- Job: the ring by which a changer rack holds a small vacuum nozzle and sets its angle.
- Datum: rear face at z = 0, the tip toward -z; sizes in mm.
- Steel body: a Ø10 face at z = 0, then a nose Ø7.02 to z = -5, its last 0.8 tapering to Ø6.44. The nose has a groove Ø6.6 from z = -3.8 to -2.8, and a fine straight knurl, 0.1 deep, from z = 0 to -1.5.
- Rack: takes a disc Ø16.5 with its front face at z = -1.7, and ahead of it a hub Ø12.2 with flats 10.2 apart, at least 3 long. The hub is lowered into a slot.
- On release the rack holds the ring while the body is pulled toward +z with 30 N.
- A spring of Ø4 starts at z = -5 and runs forward; its rear end needs centring.
- A moving collar comes back to z = -9, so end by z = -8.
- At most 1.5 g. Alcohol, ultrasonic washing, 10 to 40 °C.
- 5,000 a year.

The ring holds about 650 mm³. In steel that is 5 g; in acetal it is 0.9 g, and acetal stands alcohol and washing. At 5,000 a year it is injection moulded, parted at the rim.

The Ø7 seat is 0.02 smaller than the nose, a lasting strain of 0.3%. The nose's knurl grips the seat under the disc and keeps the ring's angle. Against the 30 N pull, a bead 0.1 high snaps into the nose's groove. Its 45° flanks let it strip off a one-piece core at 2.9% stretch, so the tool needs no moving core. The holding force is to be tested.

The seat is 5.1 deep for a 5 nose, so the ring sits on the body's face and not on the nose's end. Ahead of it a Ø4.4 hole leaves 0.2 round the spring.

The hub is 5 long. Its 1.1 chamfer leads it into the rack's slot and still leaves about 3.4 of flat. Wall at the flats is 1.6, close to the disc's 1.7, and the hub has 0.5° of draft.

The model, in CadQuery:

```python
"""Flange. z = 0 is the rear face."""

import math

import cadquery as cq

NOSE_L = 5
CATCH_AT = -3.8  # front wall of the groove for the flange's bead
CATCH_W = 1
FLANGE_D = 16.5
FLANGE_T = 1.7
RIM_R = 0.3
HUB_D = 12.2
HUB_L = 5
HUB_FLATS = 10.2  # set the nozzle's angle in the changer rack
HUB_CHAMFER = 1.1
HUB_R = 0.5
ROOT_R = 0.3
DRAFT = 0.5
SEAT_D = 7
SEAT_GAP = 0.1  # before the nose, so that the flange sits on the barrel
SEAT_CHAMFER = 0.3
BEAD_H = 0.1  # snaps into the nose's groove; its 45 degree flanks strip off the core
RECESS_D = 4.4

flange = cq.Workplane("XY").circle(FLANGE_D / 2).extrude(-FLANGE_T).edges("%CIRCLE").fillet(RIM_R)

inset = HUB_L * math.tan(math.radians(DRAFT))
hub_root = cq.Sketch().circle(HUB_D / 2).rect(HUB_FLATS, FLANGE_D, mode="i")
hub_end = cq.Sketch().circle(HUB_D / 2 - inset).rect(HUB_FLATS - 2 * inset, FLANGE_D, mode="i")
hub = (
    cq.Workplane("XY", origin=(0, 0, -FLANGE_T))
    .workplane(invert=True)
    .placeSketch(hub_root, hub_end.moved(cq.Location(cq.Vector(0, 0, HUB_L))))
    .loft()
)

flange = (
    flange.union(hub)
    .faces("<Z")
    .edges()
    .chamfer(HUB_CHAMFER)
    .edges()
    .filter(lambda e: e.Center().z < -FLANGE_T - ROOT_R)
    .fillet(HUB_R)
    .faces(">Z")
    .workplane(origin=(0, 0, 0))
    .cboreHole(RECESS_D, SEAT_D, NOSE_L + SEAT_GAP)
)

_, seat_floor, rack_face, _ = sorted(flange.faces("|Z").vals(), key=lambda f: f.Center().z)
flange = (
    flange.newObject(seat_floor.outerWire().Edges() + rack_face.innerWires()[0].Edges())
    .fillet(ROOT_R)
    .faces(">Z")
    .edges(cq.selectors.RadiusNthSelector(0))
    .chamfer(SEAT_CHAMFER)
)

bead = (
    cq.Workplane("XZ")
    .polyline(
        [
            (SEAT_D / 2, CATCH_AT),
            (SEAT_D / 2, CATCH_AT + CATCH_W),
            (SEAT_D / 2 - BEAD_H, CATCH_AT + CATCH_W - BEAD_H),
            (SEAT_D / 2 - BEAD_H, CATCH_AT + BEAD_H),
        ]
    )
    .close()
    .revolve(360, (0, 0, 0), (0, 1, 0))
)

result = flange.union(bead)
```
